Main enclosure and frame of a 200 kg wheeled robot for gas areas. Datum: floor under its middle; x forward, y left, z up; mm.

1. Contain an ignition of 8 bar; flame paths at least 25 long.
2. Four wheel units at x ±310, z 140, seated at y ±200: spigot 90 × 28, flange 112 square, four M8 on an 88 square. Their drives, 88 wide, reach in to y ±34, down to z 96 and up to z 334.
3. Lid on z 358: M10 at y ±213 (x −336 to 336, every 84) and at x ±390 (y −160 to 160, every 80); 8 mm dowels at x ±390, y 40; seal cord 3.53.
4. Battery 330 × 260 × 143, base at z 98, with leads out of both ends within y ±6, at z 186 to 200; tray on M6 at x ±178, y 0 and ±148, z 251.
5. Each end: M6 on 300 × 60, centred at z 245 (front) and 270 (rear); M20 gland at z 150.
6. Sills: M6 from below at x ±57, y ±180, z 80.
7. 200 a year.

Pressure and the wheel seats settle this piece. I cast it in A356 in sand and heat treat it to T6: one piece then has thick floors, ribs and axle pads without welds, and 200 a year doesn't pay for dies. Walls have 1° of draft.

The end walls span 266 mm without ribs. As a clamped strip, 0.8 × 266² / (2 × 19²) = 78 MPa at 19 mm; at 11 mm they would reach 234 MPa and yield. Between the bulkheads, ribs shorten the side walls' spans to about 112 mm. Beyond them the axle pads leave panels of 192 × 156 mm, with 0.39 × 0.8 × 156² / 11² = 63 MPa, so 11 mm is enough. The floor is 18 mm under the battery and 12 mm under the drives, which need the depth.

The flange is 36 mm wide and 30 mm thick. It gives 27 mm of flat flame path, then the seal groove. The M10 holes are blind, so no screw opens a way into the room. Pads thicken the wall at each axle for the 28 mm spigots. Screw holes in the flange's corners, outside the seal, hold the casting on the mill.

The model, in CadQuery:

```python
"""Hull."""

from math import cos, radians, sin, tan
import cadquery as cq

PITCH = {3: 0.5, 4: 0.7, 5: 0.8, 6: 1, 8: 1.25, 10: 1.5, 12: 1.75}
TAP_DRILL = {3: 2.5, 4: 3.3, 5: 4.2, 6: 5, 8: 6.8, 10: 8.5}
CLEAR = {3: 3.4, 4: 4.5, 5: 5.5, 6: 6.6, 8: 9, 10: 11, 12: 12.5, 16: 16.5, 20: 20.5}
PRESS = -0.02
GLAND_D = 20
SIDES = (-1, 1)  # right, left
AXLE_X = 310
TYRE_D = 280
AXLE_Z, AXLE_FACE_Y = TYRE_D / 2, 200
SPIGOT_D = 90
FLANGE_HOLES = 88
HULL_Z, HULL_TOP, HULL_X, HULL_Y, HULL_R = 80, 358, 392, 207, 24  # x and y outside, under the flange
HULL_WALL, HULL_END_WALL, DRAFT = 11, 19, 1
MOUTH_X, MOUTH_Y, MOUTH_R = HULL_X - HULL_END_WALL, HULL_Y - HULL_WALL, 17
RIM_W, RIM_T = 36, 30  # bolting flange: a flat flame path of 27, then the seal
RIM_X = MOUTH_X + RIM_W
RIM_Y = MOUTH_Y + RIM_W
RIM_R = 12
CLAMP_HOLES = [(s * (RIM_X - RIM_R), t * (RIM_Y - RIM_R)) for s in SIDES for t in SIDES]  # outside the seal: screws hold hull and lid on the mill
PAD_X, PAD_Y, PAD_TOP, SPOT_W, SPOT_R = 248, 173, 202, 116, 10  # axle pads and their machined faces
AXLE_BORE_L = AXLE_FACE_Y - PAD_Y + 3  # through the pad and its draft
END_FLOOR, HULL_FLOOR, THICK_FLOOR_X = HULL_Z + 12, HULL_Z + 18, 200  # under the reducers, and under the battery
RIB_X, BULKHEAD_X, BULKHEAD_TOP, RIB_T, RIB_TOP = 57, 177, 246, 8, 345
RIB_EDGE = [(133.6, END_FLOOR - 1), (134.4, 135), (164, BULKHEAD_TOP), (166, RIB_TOP)]  # y, z; the foot stops the battery
TERMINAL_Z, BULKHEAD_WINDOW, BOSS_D = 200, 50, 16
LID_SEAL_OUT = 29.4
LID_SEAL_W = 4.76
LID_SEAL_DEPTH = 2.7
LID_BOLT_OUT = 17
LID_BOLT_TAP = 20.5
LID_BOLTS = [(x, s * (MOUTH_Y + LID_BOLT_OUT)) for s in SIDES for x in range(-336, 337, 84)] + [(s * (MOUTH_X + LID_BOLT_OUT), y) for s in SIDES for y in range(-160, 161, 80)]
LID_DOWELS, LID_DOWEL_D, LID_DOWEL_SINK = [(s * (MOUTH_X + LID_BOLT_OUT), 40) for s in SIDES], 8, 14  # they guide the lid down, one way round only
END_GLAND_Z = 150
BATTERY = (330, 260, 143)
PAD_GAP = 10
BOSS_TOP = HULL_FLOOR + BATTERY[2] + PAD_GAP
TRAY_FEET = [(s * 178, y) for s in SIDES for y in (-148, 0, 148)]
SILL_SCREWS = (RIB_X, 180)
BRACKET_Z = {-1: 270, 1: 245}
BRACKET_HOLES = [(s * 150, t * 30) for s in SIDES for t in SIDES]


def spots(points, z=0):
    return [cq.Location((x, y, z)) for x, y in points]


def placed(tool, places):
    return cq.Workplane("XY").newObject([tool.val().moved(place) for place in places])


def on_end_wall(s, y, z):
    """On the hull's drafted front (1) or rear (-1) wall."""
    return cq.Plane(
        (s * (HULL_X - (HULL_TOP - z) * tan(radians(DRAFT))), y, z),
        (0, s, 0),
        (s * cos(radians(DRAFT)), 0, -sin(radians(DRAFT))),
    )


FLIP = cq.Location((0, 0, 0), (180, 0, 0))
AXLES = [cq.Plane((x, s * AXLE_FACE_Y, AXLE_Z), (-s, 0, 0), (0, s, 0)) for x in (-AXLE_X, AXLE_X) for s in SIDES]
FLANGE_SCREWS = [(s * FLANGE_HOLES / 2, t * FLANGE_HOLES / 2) for s in SIDES for t in SIDES]
GLANDS = [on_end_wall(s, 0, END_GLAND_Z) for s in SIDES]
BRACKETS = [on_end_wall(s, 0, BRACKET_Z[s]) for s in SIDES]
SILL_HOLES = [(x * SILL_SCREWS[0], s * SILL_SCREWS[1]) for s in SIDES for x in SIDES]


def downward(z):
    """A workplane at height z that extrudes down."""
    return cq.Workplane(cq.Plane((0, 0, z), (1, 0, 0), (0, 0, -1)))


def rounded(width, height, radius):
    return cq.Sketch().rect(width, height).vertices().fillet(radius)


def turned(corners):
    """A solid turned about z from its section's corners (diameter, z)."""
    return cq.Workplane("XZ").polyline([(d / 2, z) for d, z in corners]).close().revolve(360, (0, 0, 0), (0, 1, 0))


def tapped(d, depth):
    """A blind tapped hole below z = 0: the thread, three pitches of drilled hole and the drill's point."""
    core, floor = TAP_DRILL[d], depth + 3 * PITCH[d]
    return turned([(0, -floor - core / 2 / tan(radians(70))), (core, -floor), (core, -depth), (d, -depth), (d, 1), (0, 1)])


def blind(d, depth):
    """A reamed blind hole below z = 0, with the drilled hole and its point under it."""
    core, floor = d - 0.2, depth + 1.5
    return turned([(0, -floor - core / 2 / tan(radians(70))), (core, -floor), (core, -depth), (d, -depth), (d, 1), (0, 1)])


def hull_rib(x, edge):
    """A drafted rib across the hull, open between its two inner edges."""
    foot, half = END_FLOOR - 1, RIB_T / 2 + (RIB_TOP - END_FLOOR + 1) * tan(radians(DRAFT))
    opening = (
        cq.Workplane("YZ", origin=(x, 0, 0))
        .polyline(edge + [(-y, z) for y, z in edge[::-1]])
        .close()
        .extrude(2 * half, both=True)
    )
    return (
        cq.Workplane("XZ")
        .polyline([(x - half, foot), (x + half, foot), (x + RIB_T / 2, RIB_TOP), (x - RIB_T / 2, RIB_TOP)])
        .close()
        .extrude(HULL_Y - 8, both=True)
        .cut(opening)
    )


def hull_casting():
    """The hull before its holes and seats are cut."""
    lean = tan(radians(DRAFT))
    tub = (
        downward(HULL_TOP)
        .placeSketch(rounded(2 * HULL_X, 2 * HULL_Y, HULL_R))
        .extrude(HULL_TOP - HULL_Z, taper=DRAFT)
        .faces("<Z")
        .edges()
        .fillet(5)
    )
    rim = downward(HULL_TOP).placeSketch(rounded(2 * RIM_X, 2 * RIM_Y, RIM_R)).extrude(RIM_T, taper=DRAFT)
    under_rim = cq.selectors.BoxSelector(
        (-HULL_X - 1, -HULL_Y - 1, HULL_TOP - RIM_T - 1),
        (HULL_X + 1, HULL_Y + 1, HULL_TOP - RIM_T + 1),
        boundingbox=True,
    )
    tub = tub.union(rim).edges(under_rim).fillet(4)
    room = (
        downward(HULL_TOP)
        .placeSketch(rounded(2 * MOUTH_X, 2 * MOUTH_Y, MOUTH_R))
        .extrude(HULL_TOP - END_FLOOR, taper=DRAFT)
        .faces("<Z")
        .edges()
        .fillet(4)
    )
    tub = tub.cut(room)
    pads = (  # axle pads
        downward(PAD_TOP)
        .rarray(PAD_X + HULL_X - 12, PAD_Y + HULL_Y - 9, 2, 2)
        .placeSketch(rounded(HULL_X - 12 - PAD_X, HULL_Y - 9 - PAD_Y, 8))
        .extrude(PAD_TOP - END_FLOOR + 2, taper=-DRAFT)
    )
    tub = tub.union(pads)
    thick_floor = (  # the thick floor runs out in a ramp
        cq.Workplane("XZ")
        .polyline([(s * (THICK_FLOOR_X + run), z) for s, run, z in ((-1, 28, END_FLOOR - 1), (1, 28, END_FLOOR - 1), (1, 0, HULL_FLOOR), (-1, 0, HULL_FLOOR))])
        .close()
        .extrude(HULL_Y - 8, both=True)
    )
    tub = tub.union(thick_floor)
    for s in SIDES:
        tub = tub.union(hull_rib(s * RIB_X, RIB_EDGE)).union(hull_rib(s * BULKHEAD_X, RIB_EDGE[2:]))
    boss_l = BOSS_TOP - END_FLOOR
    boss = cq.Workplane(obj=cq.Solid.makeCone(BOSS_D / 2 + boss_l * lean, BOSS_D / 2, boss_l))
    tub = tub.union(placed(boss, spots(TRAY_FEET, END_FLOOR)))
    for s in SIDES:
        window = cq.Workplane("YZ", origin=(s * BULKHEAD_X, 0, TERMINAL_Z)).circle(BULKHEAD_WINDOW / 2).extrude(20, both=True)
        tub = tub.cut(window)
    return tub


def lid_seal_path(grow=0):
    out = LID_SEAL_OUT + grow
    return 2 * (MOUTH_X + out), 2 * (MOUTH_Y + out), MOUTH_R + out


hull = hull_casting()

seal_island = downward(HULL_TOP).placeSketch(rounded(*lid_seal_path(-LID_SEAL_W / 2))).extrude(LID_SEAL_DEPTH)
seal_groove = downward(HULL_TOP).placeSketch(rounded(*lid_seal_path(LID_SEAL_W / 2))).extrude(LID_SEAL_DEPTH).cut(seal_island)
hull = hull.cut(seal_groove)

hull = hull.cut(placed(tapped(10, LID_BOLT_TAP), spots(LID_BOLTS, HULL_TOP)))
hull = hull.cut(placed(blind(LID_DOWEL_D + PRESS, LID_DOWEL_SINK), spots(LID_DOWELS, HULL_TOP)))
hull = (
    hull.copyWorkplane(cq.Workplane("XY", origin=(0, 0, HULL_TOP)))
    .pushPoints(CLAMP_HOLES)
    .hole(CLEAR[6], RIM_T + 1)
)

spot_face = (
    cq.Workplane("XY", origin=(0, -SPOT_R, 0))
    .placeSketch(rounded(SPOT_W, SPOT_W + 2 * SPOT_R, SPOT_R))
    .extrude(10)
)
hull = hull.cut(placed(spot_face, [axle.location for axle in AXLES]))
for axle in AXLES:
    hull = hull.copyWorkplane(cq.Workplane(axle)).cskHole(SPIGOT_D, SPIGOT_D + 2, 90, AXLE_BORE_L)
hull = hull.cut(placed(tapped(8, 15), [axle.location * p for axle in AXLES for p in spots(FLANGE_SCREWS)]))

m6_places = (
    spots(TRAY_FEET, BOSS_TOP)
    + [p * FLIP for p in spots(SILL_HOLES, HULL_Z)]
    + [b.location * p for b in BRACKETS for p in spots(BRACKET_HOLES)]
)
hull = hull.cut(placed(tapped(6, 11), m6_places))

for gland in GLANDS:
    hull = hull.copyWorkplane(cq.Workplane(gland)).hole(GLAND_D, HULL_END_WALL + 2)

result = hull
```
